We need the top half of a pocket quadcopter's body. Datum: body centre, z = 0 at the ground, nose to -x.

- **Lower shell:** closes the body at z = 11.6. Sockets of 3.5 diameter at x, y = ±16.3 have floors at z = 14.2; 1.4 screws come up through them to z = 18.9.
- **Arms on those axes:** roots of 4.15 radius, z = 12.7 to 18.6. They swing 120° anticlockwise from the diagonal and need end stops. Their flanks are 2.3 off centre at the axis and 3.0 at 12.6 out. An open trough round the axis, 2.9 in radius, brings two motor leads through each root's top; it needs a lid with a gap into the body.
- **Camera:** 8 x 8 base, 6.3 barrel, looking forward at z = 17.1.
- **Video board:** 15.5 x 14, top at z = 21.0, centred at x = -1.25.
- **Power switch:** stem top at (8.8, 0, 20.6), travel 0.15, 1.6 N, worked from outside.
- **Battery:** passes the rear, 19.5 wide to z = 14.1 and 8.4 wide to 17.1.
- **Tail lamps:** under the flight board at (11.8, ±6.8, 17.3), to be seen from behind.
- **Glossy trim:** an H-shaped panel, a 4.2 disc on the nose and a shield over each arm axis, all 1 thick.

ABS suits a visible shell that must take screws, staking and glue. Moulded with the core inside, it needs one slide, for the lens hole and chin.

The roof is a shallow dome 1.4 thick over walls of 1. Each corner has a mouth cut to the arm's sweep, so the mouth's two ends are the stops. A 3.4 post hangs from each mouth's ceiling at z = 18.7 and lands at 14.2. That leaves the root 0.1 above, whatever the screw's torque.

Beyond 2.8 from each axis, the roof under the shield's recess would thin from 0.9 to 0.3. It is cut away there, and the shield spans the gap.

The key is a tongue freed by a 0.4 slot, with a pin down to the switch. Its root is thinned to 0.8, so that a slightly long pin doesn't hold the switch closed. Two ribs, 8.3 apart, locate the camera. Trim recesses are 0.4 deep on the dome, with 0.1 of play. Two slots beside the battery opening let out air and the tail lamps' light.

The model, in build123d:

```python
"""Upper shell."""

import functools
import math
from build123d import *

HINGE = 16.3  # the four fold axes stand at x, y = +-HINGE
FOLD = 120  # from the diagonal to the body's side, anticlockwise
WALL, ROOF, DRAFT, SLIGHT_DRAFT, GAP = 1, 1.4, 1, 0.5, 0.1
RIM_Z = 11.6
SIDE, END, LOBE_R = 15.8, 14.7, 5.5  # half width, half length and corner lobes, at the rim
SIDE_BLEND, END_BLEND = 6, 3
CROWN_Z, CROWN_R = 23.1, 110  # the top is part of a sphere
BEVEL_Z, BEVEL_SLOPE = 17.5, 0.8  # the wide bevel round the top
BEVEL_SIDE, BEVEL_END, BEVEL_CENTRE, BEVEL_LOBE_R = 17.9, 16.5, 15.9, 6.8  # its outline at BEVEL_Z
NOSE_X, NOSE_Z, NOSE_LIFT, NOSE_EDGE, NOSE_CHIN_R = -15.6, 12.7, 0.9, 1.5, 4.6
NOSE_NECK, NOSE_WIDE, NOSE_FLARE = 4.3, 7.9, (-9.3, -12.8)  # half widths, and where it widens
DISC_X = -4.2
DISC_WELL_D = 4.8
DISC_WELL = 0.7
LENS_Z, LENS_HOLE_D, BEZEL_D, BEZEL = 17.1, 6.5, 7.9, 0.25
KEY_X, KEY_R, KEY_SLOT, KEY_NECK, KEY_ROOT = 11, 2.9, 0.4, 2.1, 13.9
PAD_X, PAD_R, PAD_END, PAD_LIFT, PAD_EDGE = 11.6, 5.3, 15.8, 0.9, 1.1
SYMBOL_R, SYMBOL_LINE, SYMBOL_DEPTH = 2.2, 0.4, 0.15
KEY_PIN_X, KEY_PIN_D = 8.8, 1.4
KEY_FLEX_X, KEY_FLEX = 12.2, 0.8  # its root is thinned to 5 N a mm, so that 0.2 too long a pin leaves the switch open
TRIM_SINK = 0.4
PANEL_SIDE, PANEL_FRONT, PANEL_REAR, PANEL_LEG_R = 11.9, -11.4, 12, 3
PANEL_BAY_X, PANEL_SCOOP_X = -3.8, 11.3  # centres of the curves round the nose and the key
PEG_X = 7.5
PEG_Y = 8.9
PEG_D = 1.2
PEG_SEAT_Z = 21
PEG_HEAD_D = 2
CAP_IN, CAP_OUT, CAP_WIDE, CAP_NARROW = -2.2, 5, 2.6, 1.45  # along the diagonal from the fold axis; half widths
CAP_NOTCH = 2.8
CAP_PEG_Z = 19.4
PILOT_TAPER = 0.1
CEILING_Z = 18.7
END_PLAY = 0.1
RIM_ROOM = 0.45
ROOT_R = 4.15
BEAM_ROOT, BEAM_END = 2.3, 3  # half widths at the fold axis and at the pod
BEAM_LENGTH = 12.6
WALL_ENDS = (8.1, 5.6, 8.1, 5.6)  # along each folded arm the wall ends square here, not in a feather edge
POST_D, POST_Z, LEAD_IN = 3.4, 14.2, 0.3  # the arm's root turns on this post, which ends in a socket of the lower shell
HUB_R = 2.45
WAY_EXIT = (140, 200)
WAY_LID_R = 3.4
BAY_INSIDE = 9.9
BAY_Z = 3.2
BAY_FLOOR = BAY_Z + WALL
PACK_WALL = 1.05
CELL_T = 7
CELL_SWELL = 0.75
PACK_Z = BAY_FLOOR + GAP
CELL_Z = PACK_Z + PACK_WALL
LID_Z = CELL_Z + CELL_T + CELL_SWELL
PACK_TOP = LID_Z + WALL
TAIL_LAMP = (11.8, 6.8)
TAIL_SLOT_W = 2.2
TAIL_SLOT_Z = 16.7
CONNECTOR_W = 6.2
MATING_X = 10.2
PLUG_H = 3
SOCKET_H = 2.6
CONTACT_Z = PACK_TOP + 2 * GAP + PLUG_H / 2
HUMP_SIDE, HUMP_TOP = CONNECTOR_W / 2 + GAP + WALL, CONTACT_Z + SOCKET_H / 2
BOARD_T = 0.8
BOARD_Z = CONTACT_Z + PLUG_H / 2
BOARD_TOP = BOARD_Z + BOARD_T
SWITCH_H = 2.5
VIDEO_X, VIDEO_SIZE, VIDEO_Z, VIDEO_HEAD_D = -1.25, (15.5, 14, 0.8), 20.2, 2.8  # two of the panel's pegs are staked over its edges
TAPE_X = 3.3
TAPE_SIZE = (5, 10, 0.5)
CAMERA_X = -13.55
CAMERA_W = 8
CAMERA_BASE = 1.6
PILOT_D = 1.1
ON_BASE = (Align.CENTER, Align.CENTER, Align.MIN)
HINGES = [Rot(0, 0, 90 * k) * Pos(-HINGE, -HINGE) * Rot(0, 0, 225) for k in range(4)]  # x runs out along the diagonal
PEGS = [(x, y) for x in (-PEG_X, PEG_X) for y in (-PEG_Y, PEG_Y)]
VIDEO_PEGS = [(VIDEO_X, side * (VIDEO_SIZE[1] / 2 + GAP + PEG_D / 2)) for side in (-1, 1)]


def polar(radius, angle):
    return Vector(radius, 0).rotate(Axis.Z, angle)


def lean(height, angle=DRAFT):
    return height * math.tan(math.radians(angle))


def crown_at(x, y=0):
    return CROWN_Z - CROWN_R + math.sqrt(CROWN_R**2 - x * x - y * y)


def upward(sketch):
    face = sketch.face()
    return face if face.normal_at().Z > 0 else -face


def oblong(x0, x1, half, corner=0):
    with BuildSketch() as sketch:
        with Locations(((x0 + x1) / 2, 0)):
            Rectangle(x1 - x0, 2 * half)
        if corner:
            fillet(sketch.vertices(), corner)
    return upward(sketch.sketch)


def sector(inner, outer, start, end):
    with BuildSketch() as sketch:
        with BuildLine():
            for radius in (inner, outer):
                CenterArc((0, 0), radius, start, end - start)
            for angle in (start, end):
                Line(polar(inner, angle), polar(outer, angle))
        make_face()
    return upward(sketch.sketch)


def prism(face, z0, z1, draft=0):
    """The face, lying at z0, drawn to z1; it narrows that way by the draft."""
    solid = Solid.extrude(Pos(0, 0, z0) * face, (0, 0, z1 - z0))
    walls = solid.faces().sort_by(Axis.Z)[1:-1]
    return solid.draft(walls, Plane((0, 0, z0), z_dir=(0, 0, z1 - z0)), draft) if draft else solid


@functools.cache
def crown(lift=0, x=0):
    """All that lies under the body's top, raised by lift; x is where the body's middle lies."""
    with BuildPart() as ball:
        with Locations((x, 0, CROWN_Z - CROWN_R)):
            Sphere(CROWN_R + lift, rotation=(0, 90, 0))
    return ball.part


def crowned(face, z, lift, edge=0, draft=DRAFT, x=0):
    """The face drawn up from z to the crown, with a rounded top edge."""
    with BuildPart() as mound:
        add(prism(face, z, CROWN_Z + 2, draft))
        add(crown(lift, x), mode=Mode.INTERSECT)
        if edge:
            fillet(mound.faces().filter_by(GeomType.SPHERE).edges(), edge)
    return mound.part


def square_with_lobes(side, end, centre, radius, side_blend, end_blend):
    lobe = Vector(centre, centre)
    at_side = Vector(centre - math.sqrt((radius + side_blend) ** 2 - (side + side_blend - centre) ** 2), side + side_blend)
    at_end = Vector(end + end_blend, centre - math.sqrt((radius + end_blend) ** 2 - (end + end_blend - centre) ** 2))
    first, last = (lobe + (blend - lobe).normalized() * radius for blend in (at_side, at_end))
    with BuildSketch() as sketch:
        with BuildLine():
            RadiusArc((at_side.X, side), first, -side_blend)
            ThreePointArc(first, lobe + polar(radius, 45), last)
            RadiusArc(last, (end, at_end.Y), -end_blend)
            mirror(about=Plane.XZ)
            mirror(about=Plane.YZ)
            for way in (1, -1):
                Line((-at_side.X, way * side), (at_side.X, way * side))
                Line((way * end, -at_end.Y), (way * end, at_end.Y))
        make_face()
    return upward(sketch.sketch)


def body_outline(inset=0):
    return square_with_lobes(SIDE - inset, END - inset, HINGE, LOBE_R - inset, SIDE_BLEND + inset, END_BLEND + inset)


def bevel_outline(z, inset):
    back = BEVEL_SLOPE * (z - BEVEL_Z) + inset * math.hypot(1, BEVEL_SLOPE)
    return Pos(0, 0, z) * square_with_lobes(BEVEL_SIDE - back, BEVEL_END - back, BEVEL_CENTRE, BEVEL_LOBE_R - back, (SIDE_BLEND + back) / 2, (END_BLEND + back) / 2)


@functools.cache
def hull(inset=0, lift=0, z=RIM_Z):
    """The body without nose and pad; with an inset, the room inside it."""
    top = CROWN_Z + lift + GAP
    with BuildPart() as waste:
        add(prism(oblong(-2 * HINGE, 2 * HINGE, 2 * HINGE), BEVEL_Z, top))
        loft([bevel_outline(BEVEL_Z, inset), bevel_outline(top, inset)], ruled=True, mode=Mode.SUBTRACT)
    with BuildPart() as body:
        add(crowned(body_outline(inset - lean(RIM_Z - z)), z, lift))
        add(waste.part, mode=Mode.SUBTRACT)
    return body.part


def nose_outline(inset=0, front=NOSE_X):
    neck, wide = NOSE_NECK - inset, NOSE_WIDE - inset
    side = [(DISC_X, neck), (NOSE_FLARE[0] - inset / 2, neck), (NOSE_FLARE[1] - inset / 2, wide), (NOSE_X - 1, wide)]
    with BuildSketch() as sketch:
        with BuildLine():
            Polyline(*side, *[(x, -y) for x, y in side[::-1]])
            ThreePointArc((DISC_X, -neck), (DISC_X + neck, 0), (DISC_X, neck))
        make_face()
        split(bisect_by=Plane.YZ.offset(front))
        fillet([v for v in sketch.vertices() if abs(v.X - side[1][0]) < GAP], 2)
        if not inset:
            fillet([v for v in sketch.vertices() if v.X < NOSE_FLARE[1] + GAP], 1.8)
    return upward(sketch.sketch)


def pad_outline(inset=0):
    radius = PAD_R - inset
    with BuildSketch() as sketch:
        with BuildLine():
            Polyline((PAD_X, radius), (PAD_END - inset, radius), (PAD_END - inset, -radius), (PAD_X, -radius))
            ThreePointArc((PAD_X, -radius), (PAD_X - radius, 0), (PAD_X, radius))
        make_face()
        fillet(sketch.vertices().group_by(Axis.X)[-1], 1.7 - inset)
    return upward(sketch.sketch)


def panel_outline(grow=0):
    """An H whose legs end in half circles."""
    leg_y, radius = PANEL_SIDE - PANEL_LEG_R, PANEL_LEG_R + grow
    front, rear, scoop = Vector(PANEL_FRONT + PANEL_LEG_R, leg_y), Vector(PANEL_REAR - PANEL_LEG_R, leg_y), Vector(PANEL_SCOOP_X, 0)
    meet, bay = rear + (scoop - rear).normalized() * radius, leg_y - radius
    with BuildSketch() as sketch:
        with BuildLine():
            Line((PANEL_BAY_X, bay), (front.X, bay))
            ThreePointArc((front.X, bay), front - Vector(radius, 0), (front.X, leg_y + radius))
            Line((front.X, leg_y + radius), (rear.X, leg_y + radius))
            ThreePointArc((rear.X, leg_y + radius), rear + Vector(radius, 0), meet)
            mirror(about=Plane.XZ)
            ThreePointArc(meet, scoop - Vector((meet - scoop).length, 0), (meet.X, -meet.Y))
            ThreePointArc((PANEL_BAY_X, bay), (PANEL_BAY_X + bay, 0), (PANEL_BAY_X, -bay))
        make_face()
    return upward(sketch.sketch)


def cap_outline(grow=0):
    """A shield; the fold axis is z, and x runs outward."""
    wide, narrow, shoulder = CAP_WIDE + grow, CAP_NARROW + grow, math.sqrt(CAP_OUT**2 - CAP_WIDE**2) + grow
    with BuildSketch() as sketch:
        with BuildLine():
            ThreePointArc((shoulder, -wide), (CAP_OUT + grow, 0), (shoulder, wide))
            for way in (1, -1):
                ThreePointArc((shoulder, way * wide), (1, way * (wide - 0.2)), (CAP_IN - grow, way * narrow))
            Line((CAP_IN - grow, narrow), (CAP_IN - grow, -narrow))
        make_face()
        fillet([v for v in sketch.vertices() if v.X < 0], 1.2 + grow)
        fillet([v for v in sketch.vertices() if v.X > CAP_OUT / 2], 0.6 + grow)
    return upward(sketch.sketch)


def beam_side(x):
    return BEAM_ROOT + (BEAM_END - BEAM_ROOT) * x / BEAM_LENGTH


def mouth_outline(wall_end, grow=0):
    """What the arm sweeps; its two ends are the stops."""
    far, end = BEAM_LENGTH, wall_end + grow
    opened = [Vector(x, -beam_side(x) - grow) for x in (0, far)]
    folded = [Vector(x, beam_side(x) + grow + back).rotate(Axis.Z, FOLD) for x, back in ((far, 0), (end, 0), (end, 1.2), (0, 1.2))]
    with BuildSketch() as sketch:
        Polygon(*opened, polar(far, FOLD / 2), *folded, align=None)
    return upward(sketch.sketch)


def battery_notch():
    """The pack's way through the rear wall, with a vent to either side of its hump."""
    with BuildPart() as notch:
        add(prism(oblong(MATING_X, PAD_END + 1, BAY_INSIDE + WALL / 2), RIM_Z, PACK_TOP + 2 * GAP))
        add(prism(oblong(MATING_X, PAD_END + 1, HUMP_SIDE + 2 * GAP), PACK_TOP, HUMP_TOP + 2 * GAP))
        with Locations((0, TAIL_LAMP[1]), (0, -TAIL_LAMP[1])):
            add(prism(oblong(MATING_X, PAD_END + 1, TAIL_SLOT_W / 2), PACK_TOP, TAIL_SLOT_Z))
    return notch.part


def key_slot():
    """The C that frees the key's tongue."""
    with BuildSketch() as sketch:
        for radius, neck, mode in ((KEY_R + KEY_SLOT, KEY_NECK + KEY_SLOT, Mode.ADD), (KEY_R, KEY_NECK, Mode.SUBTRACT)):
            with Locations((KEY_X, 0)):
                Circle(radius, mode=mode)
            add(oblong(KEY_X, PAD_END, neck), mode=mode)
        split(bisect_by=Plane.YZ.offset(KEY_ROOT), keep=Keep.BOTTOM)
    return upward(sketch.sketch)


def power_symbol():
    with BuildSketch() as sketch:
        with Locations((KEY_X, 0)):
            add(sector(SYMBOL_R - SYMBOL_LINE / 2, SYMBOL_R + SYMBOL_LINE / 2, 45, 315))
        with Locations((KEY_X + KEY_R / 2, 0)):
            SlotOverall(KEY_R, SYMBOL_LINE)
    return sketch.faces()


def sunk(face, lift):
    """Cuts a recess whose floor follows the crown."""
    with BuildPart() as cutter:
        add(prism(face, BEVEL_Z, CROWN_Z + 2))
        add(crown(lift), mode=Mode.SUBTRACT)
    return cutter.part


@functools.cache
def nose():
    with BuildPart() as mound:
        add(crowned(nose_outline(), RIM_Z, NOSE_LIFT, NOSE_EDGE))
        for x, rise in ((NOSE_X - GAP, 0.4), (WALL - END, -0.2), (2, -0.2)):
            with BuildSketch(Plane.YZ.offset(x)):
                with Locations((0, NOSE_Z + rise)):
                    RectangleRounded(2 * (NOSE_WIDE - rise), CROWN_Z, NOSE_CHIN_R, align=(Align.CENTER, Align.MIN))
        loft(ruled=True, mode=Mode.INTERSECT)
        with Locations(Location((NOSE_X + WALL, 0, LENS_Z), (0, -90, 0))):
            Cylinder(BEZEL_D / 2, WALL, align=ON_BASE)
        with Locations(Location((NOSE_X, 0, LENS_Z), (0, -90, 0))):
            Cone(BEZEL_D / 2, LENS_HOLE_D / 2 + GAP, BEZEL, align=ON_BASE)
    return mound.part


def pivot_post():
    """It hangs from the roof, and its length sets the arm's end play."""
    root, tip, top = POST_D / 2, POST_D / 2 - lean(CEILING_Z - POST_Z, SLIGHT_DRAFT), CEILING_Z + WALL + 2 * GAP
    with BuildPart() as post:
        with BuildSketch(Plane.XZ):
            Polygon((0, POST_Z), (tip - LEAD_IN / 2, POST_Z), (tip, POST_Z + LEAD_IN), (root, CEILING_Z - LEAD_IN + END_PLAY),
                    (root + LEAD_IN - END_PLAY, CEILING_Z), (root + LEAD_IN - END_PLAY, top), (0, top), align=None)
        revolve(axis=Axis.Z)
        add(prism(sector(root, HUB_R, WAY_EXIT[1], 360), CEILING_Z, top))
        add(prism(sector(root, WAY_LID_R, 0, WAY_EXIT[0]), CEILING_Z, top))
    return post.part


@functools.cache
def make_upper_shell():
    with BuildPart() as shell:
        add(hull())
        add(nose())
        add(crowned(pad_outline(), RIM_Z, PAD_LIFT, PAD_EDGE))
        # Hollow under the roof, the nose and the key's pad
        add(hull(WALL, -ROOF, RIM_Z - 1), mode=Mode.SUBTRACT)
        add(crowned(nose_outline(1.2, CAMERA_X - GAP / 2), CEILING_Z, NOSE_LIFT - DISC_WELL - WALL), mode=Mode.SUBTRACT)
        add(crowned(pad_outline(1), RIM_Z - 1, PAD_LIFT - WALL), mode=Mode.SUBTRACT)
        add(crowned(oblong(KEY_FLEX_X, KEY_ROOT + WALL / 2, KEY_R + 2 * KEY_SLOT, KEY_SLOT), PEG_SEAT_Z, PAD_LIFT - KEY_FLEX), mode=Mode.SUBTRACT)
        add(battery_notch(), mode=Mode.SUBTRACT)
        # Lobes: mouth, room for the root, the post, and the lid over the leads' trough
        for hinge, wall_end in zip(HINGES, WALL_ENDS):
            add(hinge * prism(mouth_outline(wall_end), RIM_Z, CEILING_Z, SLIGHT_DRAFT), mode=Mode.SUBTRACT)
        with Locations(*[hinge * Pos(0, 0, RIM_Z) for hinge in HINGES]):
            Cone(ROOT_R + RIM_ROOM, ROOT_R + RIM_ROOM - GAP, CEILING_Z - RIM_Z, align=ON_BASE, mode=Mode.SUBTRACT)
        with Locations(*HINGES):
            add(pivot_post())
        # Seats for the panel's pegs, the video board and the camera
        with Locations(*[(x, y, PEG_SEAT_Z) for x, y in PEGS]):
            Cylinder(PEG_HEAD_D / 2 + 2 * GAP, WALL, align=ON_BASE)
        with Locations(*[(x, y, VIDEO_Z + VIDEO_SIZE[2]) for x, y in VIDEO_PEGS]):
            Cylinder(VIDEO_HEAD_D / 2, WALL, align=ON_BASE)
        with Locations((TAPE_X, 0, VIDEO_Z + VIDEO_SIZE[2] + TAPE_SIZE[2])):
            Box(TAPE_SIZE[0] + 4 * GAP, TAPE_SIZE[1] + 4 * GAP, WALL, align=ON_BASE)
        for way in (1, -1):
            rib = oblong(WALL / 2 - END, CAMERA_X + CAMERA_BASE - GAP, WALL / 2)
            add(crowned(Pos(0, way * (CAMERA_W + WALL + 3 * GAP) / 2) * rib, PACK_TOP + 2 * GAP, -2 * GAP, draft=-SLIGHT_DRAFT))
        with Locations(Location((NOSE_X, 0, LENS_Z), (0, 90, 0))):
            Cylinder(LENS_HOLE_D / 2, 2 * (CAMERA_X + 1 - NOSE_X), mode=Mode.SUBTRACT)
        # Key: a tongue with a pin down to the switch
        with Locations((KEY_PIN_X, 0, BOARD_TOP + SWITCH_H)):
            Cone(KEY_PIN_D / 2 - GAP, KEY_PIN_D / 2, CROWN_Z - BOARD_TOP - SWITCH_H, align=ON_BASE)
        add(prism(key_slot(), crown_at(KEY_ROOT) - 1, CROWN_Z + 2), mode=Mode.SUBTRACT)
        add([sunk(face, PAD_LIFT - SYMBOL_DEPTH) for face in power_symbol()], mode=Mode.SUBTRACT)
        # Recesses and holes for the trim
        add(sunk(panel_outline(GAP), -TRIM_SINK), mode=Mode.SUBTRACT)
        for hinge in HINGES:
            add(sunk(hinge * cap_outline(GAP), -TRIM_SINK), mode=Mode.SUBTRACT)
            add(hinge * prism(oblong(CAP_NOTCH, 2 * LOBE_R, CAP_WIDE - GAP), CEILING_Z, CROWN_Z), mode=Mode.SUBTRACT)
        with Locations((DISC_X, 0, crown_at(DISC_X) + NOSE_LIFT - DISC_WELL)):
            Cylinder(DISC_WELL_D / 2, 2 * DISC_WELL, align=ON_BASE, mode=Mode.SUBTRACT)
        with Locations(*[(x, y, CROWN_Z) for x, y in PEGS + VIDEO_PEGS]):
            Cylinder((PEG_D + GAP) / 2, 2 * (CROWN_Z - PEG_SEAT_Z + 1), mode=Mode.SUBTRACT)
        with Locations((DISC_X, 0, CROWN_Z)):
            Cylinder(PILOT_D / 2, 4 * ROOF, mode=Mode.SUBTRACT)
        with Locations(*[hinge * Pos(0, 0, POST_Z) for hinge in HINGES]):
            Cone(PILOT_D / 2, (PILOT_D - PILOT_TAPER) / 2, CAP_PEG_Z - 2 * GAP - POST_Z, align=ON_BASE, mode=Mode.SUBTRACT)
            Cylinder((PILOT_D - PILOT_TAPER) / 2, CROWN_Z - POST_Z, align=ON_BASE, mode=Mode.SUBTRACT)
    return shell.part


result = make_upper_shell()
```
